- Job: close the underside of a drone's motor pod and carry the heat of the speed controller inside to the outer air.
- Pod: round, 62 mm outside and 57 mm inside, with four M2.5 threads, 6 mm deep, on a 54 mm circle at 45° to the arm.
- Controller: 32 mm along the arm, 24 mm across, 8 mm high. It is stuck to the lid's inner face with a thermal pad, its centre 3 mm from the pod's centre toward the craft.
- Air enters the pod from above and has to get out, and so has rain. The arm rises 8° outward, so the pod's lowest side is the one toward the craft.
- When the arm is folded, a landing skid lies 9 mm below the pod's rim.
- 300 a year.

A plastic lid would keep the heat in, so this is aluminium: 6061 sheet, 1.5 mm thick, laser-cut, tumbled and anodised. It is a plain disc of 62 mm, flush with the pod, so the whole outer face lies in the moving air. With its screw heads it stands about 3 mm below the rim, well clear of the skid.

The middle stays solid, because the controller's pad needs full contact there. Two slots of 20 × 2.5 mm lie on each side of it. They start 2.7 mm beyond the controller's edge and let out air and part of the water. The slots alone wouldn't drain the pod: on the low side, toward the craft, they end 15.5 mm short of the pod's inner wall, so a puddle up to 2.2 mm deep would stay there and wet the controller's end. So a 6 mm drain hole lies on the arm's line, 25 mm from the centre toward the craft. It clears the controller by 3 mm and ends 0.5 mm short of the wall, which leaves a puddle less than 0.1 mm deep. Four 2.9 mm holes on the 54 mm circle take the screws. The part has no bends or threads, so one laser program makes it.

The model, in build123d:

```python
"""Pod lid. Closes the pod, and is the speed controller's heat sink."""

import math
from build123d import *

CLEAR = {2: 2.4, 2.5: 2.9, 3: 3.4}  # ISO 273 clearance holes
POD_D = 62
LID_T = 1.5
LID_PCD = 54
ESC_AT = -3
DRAIN_AT, DRAIN = -25, 6  # on the pod's low side, toward the craft


def polar(r, angle):
    return r * math.cos(math.radians(angle)), r * math.sin(math.radians(angle))


def ring(d, count, start=0):
    return [polar(d / 2, start + 360 * i / count) for i in range(count)]


LID_SCREWS = ring(LID_PCD, 4, 45)

with BuildPart() as lid:
    with BuildSketch():
        Circle(POD_D / 2)
        with Locations(LID_SCREWS):
            Circle(CLEAR[2.5] / 2, mode=Mode.SUBTRACT)
        with Locations([(ESC_AT, y) for y in (-21, -16, 16, 21)]):
            SlotOverall(20, 2.5, mode=Mode.SUBTRACT)  # vents
        with Locations((DRAIN_AT, 0)):
            Circle(DRAIN / 2, mode=Mode.SUBTRACT)
    extrude(amount=LID_T)

result = lid.part
```
